At each start, air must leave an oil pump's delivery passage for the tank without tools, and the oil behind it must then be held at up to 2.5 MPa. Measured inward from the port's face, which carries a 1 mm copper washer, there is an M8x1 thread 9 mm deep, a 7 mm bore to 17 mm, and then a 5.3 mm guide, where a 5 mm ball waits with its centre at 19.2 mm; oil must drag it 1.4 mm outward onto a seat in this part, and it must let go again below 0.1 MPa. A spring of 2.6 mm outside diameter, 9.2 mm free length and 0.131 N/mm must push the waiting ball inward with 0.16 N; another valve, 22 mm across, stands on a parallel axis 20 mm away, and we need 3,000 a year.

The seat's position makes this valve work. A 6.5 mm nose reaches 17 mm from the sealing face, or 16 mm into the port behind the washer, and ends in a 3 mm hole with a 120° cone. There the ball's centre comes to rest at 17.8 mm, 1.4 mm from where it waits.

The spring sits in a pocket 7 mm deep, which holds it at 7.95 mm: 1.25 x 0.131 = 0.16 N on the waiting ball. On the seat it gives 2.65 x 0.131 = 0.35 N, so the ball lets go at 0.35 / 7.07 = 0.05 MPa. The air's way out is only 2 mm wide, which leaves a ledge for the spring.

Everything is round about one axis except the head, so the part is turned from brass hexagon bar, which cuts cleanly at the small seat. The 11 mm hexagon's corners clear the other valve by about 2.7 mm.

The part in CadQuery (millimetres):

```python
"""Bleed body."""

from math import cos, radians, tan
import cadquery as cq

HEX_FACE = 0.96
SEAT_D = 3
SEAT_CONE = 0.2
NIPPLE_L = 8
BLEED_AF = 11
BLEED_HEX = 8
BLEED_NOSE = 17
BLEED_POCKET = 7
BLEED_EXIT = 2


def turned(*profile):
    return cq.Workplane("XZ").polyline(profile).close().revolve(360, (0, 0, 0), (0, 1, 0))


def hex_head(af, height):
    """A hexagon on z = 0 with both ends chamfered."""
    r, edge = HEX_FACE * af / 2, af / 8
    envelope = turned((0, 0), (r, 0), (r + edge, edge / 2), (r + edge, height - edge / 2), (r, height), (0, height))
    return cq.Workplane("XY").polygon(6, af / cos(radians(30))).extrude(height).intersect(envelope)


def nipple(d, length):
    """A thread of pitch 1 under z = 0, with its relief and chamfer."""
    r = d / 2
    return turned((0, 0), (r - 0.75, 0), (r - 0.75, -2), (r, -2), (r, 0.75 - length), (r - 0.75, -length), (0, -length))


nose = cq.Workplane("XY", origin=(0, 0, -BLEED_NOSE)).circle(6.5 / 2).extrude(BLEED_NOSE - NIPPLE_L)
seat_mouth = SEAT_D + 2 * SEAT_CONE * tan(radians(60))

body = (
    hex_head(BLEED_AF, BLEED_HEX)
    .union(nipple(8, NIPPLE_L))
    .union(nose)
    .faces(">Z").workplane(origin=(0, 0, 0)).hole(BLEED_EXIT)
    .faces("<Z").workplane(origin=(0, 0, 0)).cskHole(SEAT_D, seat_mouth, 120, depth=BLEED_POCKET)
)

result = body
```
